An upright linear stage has to hang beside a two-axis stack, as low and as close as it can. The datum is the middle of the stack's 45 × 45 mm top table, z up. The table has M2 threads at x, y = ±12.5 mm, 2.65 mm deep, and slip-fit holes for 2 mm pins at x = ±10, y = 0. Directly beneath it the stack is flush with the table's edges down to z = -18; below that, a fixed body can come out to y = -32.7. The hung stage faces -y with its centre at z = 6. Its base is 45 mm square, with M2 screws on a 39 mm square and pins at x = ±10; its moving part starts 4.6 mm off the mounting face and dips to z = -26.7. The stage passes on up to 9 N downward and 0.55 N m, most of it from 0.5 kg carried 92.5 mm in front of the mounting face. The yearly need is 160.

The mounting face decides the part. The moving part dips below z = -18, so it must pass outside y = -32.7. With the face at y = -28.5 it runs at -33.1, which leaves 0.4 mm.

A 5 mm wall hangs from there to z = -16.5, with its back 1 mm clear of the stack. Above the 5 mm floor the wall thickens toward its root, 13 mm at the floor and 5 mm at the top, over the full width. This stiffens it without a separate rib. The slope runs into the floor with a 3.5 mm radius, and the screw counterbores are cut through its edge so that the heads seat flat.

It is milled from 6061-T6 plate: the profile from both ends, then the square corner beneath, then the holes. Tumbling and anodising follow. The floor screws seat at 3 mm, so M2 × 5 screws enter the table by 2 mm. Pins press into blind 1.98 mm holes, and the stage's four threads go right through.

The part in CadQuery (millimetres):

```python
"""Drop bracket."""

import cadquery as cq

M1_6, M2, M2_5, M3, M4 = 1.6, 2, 2.5, 3, 4
CLEAR = {M1_6: 1.8, M2: 2.2, M2_5: 2.7, M3: 3.4, M4: 4.5}
COUNTERBORE = {M1_6: 3.2, M2: 4.2, M2_5: 5, M3: 6, M4: 8}
WIDE_R = 3.5
STAGE_W = 45
MOUNT = 19.5  # half the square of the four M2 mounting screws
DOWEL_Y = 10
DOWEL_PRESS_D = 1.98
DOWEL_DRILL = 1.8
BLIND_DEEP = 2.65
BLIND_FLOOR = 3.3
PLATE_T, TABLE_SCREW, TABLE_SEAT = 5, 12.5, 3  # an M2 x 5 on that seat goes 2 into a table
DROP_Y, DROP_Z, DROP_TOE = -28.5, 6, -15.5


def top(z):
    return cq.Workplane("XY", origin=(0, 0, z))


def under(z=0):
    """A face that looks down, with the piece's x and, turned over, its y."""
    return cq.Workplane(cq.Plane(origin=(0, 0, z), xDir=(1, 0, 0), normal=(0, 0, -1)))


def dowel_holes(body, face, points, d=DOWEL_PRESS_D):
    """Blind, drilled to a flat floor and reamed."""
    return body.copyWorkplane(face).pushPoints(points).cboreHole(DOWEL_DRILL, d, BLIND_DEEP, BLIND_FLOOR)


CROSS_DOWELS = [(-DOWEL_Y, 0), (DOWEL_Y, 0)]  # the pins' places on the underside and, about the stage's centre, on the mounting face

half, back = STAGE_W / 2, DROP_Y + PLATE_T
low, high = DROP_Z - half, DROP_Z + half
mounting_face = cq.Workplane("XZ", origin=(0, DROP_Y, DROP_Z))

bracket = (
    cq.Workplane("YZ")
    .polyline([(DROP_Y, low), (back, low), (back, 0), (half, 0), (half, PLATE_T), (DROP_TOE, PLATE_T), (back, high), (DROP_Y, high)])
    .close()
    .extrude(half, both=True)
    .edges(cq.selectors.NearestToPointSelector((0, DROP_TOE, PLATE_T)))
    .fillet(WIDE_R)
    .copyWorkplane(top(PLATE_T + WIDE_R))
    .rarray(2 * TABLE_SCREW, 2 * TABLE_SCREW, 2, 2)
    .cboreHole(CLEAR[M2], COUNTERBORE[M2], PLATE_T + WIDE_R - TABLE_SEAT, 30)
    .copyWorkplane(mounting_face)
    .rarray(2 * MOUNT, 2 * MOUNT, 2, 2)
    .hole(M2, 2 * PLATE_T)
)
bracket = dowel_holes(bracket, under(), CROSS_DOWELS)
bracket = dowel_holes(bracket, mounting_face, CROSS_DOWELS)

result = bracket
```
